A round cap closes the motor end of our robot's shoulder. Design the seal between the cap and the barrel behind it.

The barrel's end is a flat ring, Ø157 outside and Ø132 inside. The cap's rim is Ø158 outside and about Ø126 inside. Four M4 screws on a Ø144 circle, 90° apart, pull the two together, and the faces then stand 0.8 mm apart. Nothing may show outside the cap's rim.

There is no pressure across the joint. It has to keep oil mist and dust from a warm servo motor, and to survive being opened when that motor is serviced. We build 300 arms a year, with one such joint in each.

Both faces are flat, so a flat ring is enough and neither casting needs a groove. I use 1 mm NBR sheet: it stands oil, and closing the gap to 0.8 mm squeezes it by 20%.

Rubber keeps its volume. A ring of Ø157 outside, the same as the barrel, would be 12.5 mm wide and at 0.8 mm spread to 15.6 mm, about 1.5 mm on each side, and show 1 mm outside the cap. So the ring is Ø154 outside, 2 mm inside the cap's edge all round. Its 11 mm spread to 13.75 mm, which brings its outside to about Ø157. Its inside is Ø132, flush with the barrel's mouth; what spreads inward stays behind the cap's rim, out of the motor's way. The four holes are 4.5 mm. They leave 3.75 mm of rubber on the inner side and 2.75 mm on the outer.

It is laser cut, which needs no cutting die.

The part in CadQuery (millimetres):

```python
"""Shoulder gasket."""

import cadquery as cq

GASKET_T = 1
CLEARANCE = {3: 3.4, 4: 4.5, 5: 5.5, 6: 6.6, 8: 9, 10: 11}

SHOULDER_CAP, SHOULDER_CAP_PCD = (158, 124), 144  # rim and face
outline = SHOULDER_CAP[0] - 4  # squeezed, it spreads by about 3 and stays inside the rim
thickness = GASKET_T
screws = 4
size = 4
window = SHOULDER_CAP_PCD - 12

plate = (
    cq.Workplane("XY")
    .circle(outline / 2)
    .circle(window / 2)
    .polarArray(SHOULDER_CAP_PCD / 2, 0, 360, screws)
    .circle(CLEARANCE[size] / 2)
    .extrude(thickness)
)

result = plate
```
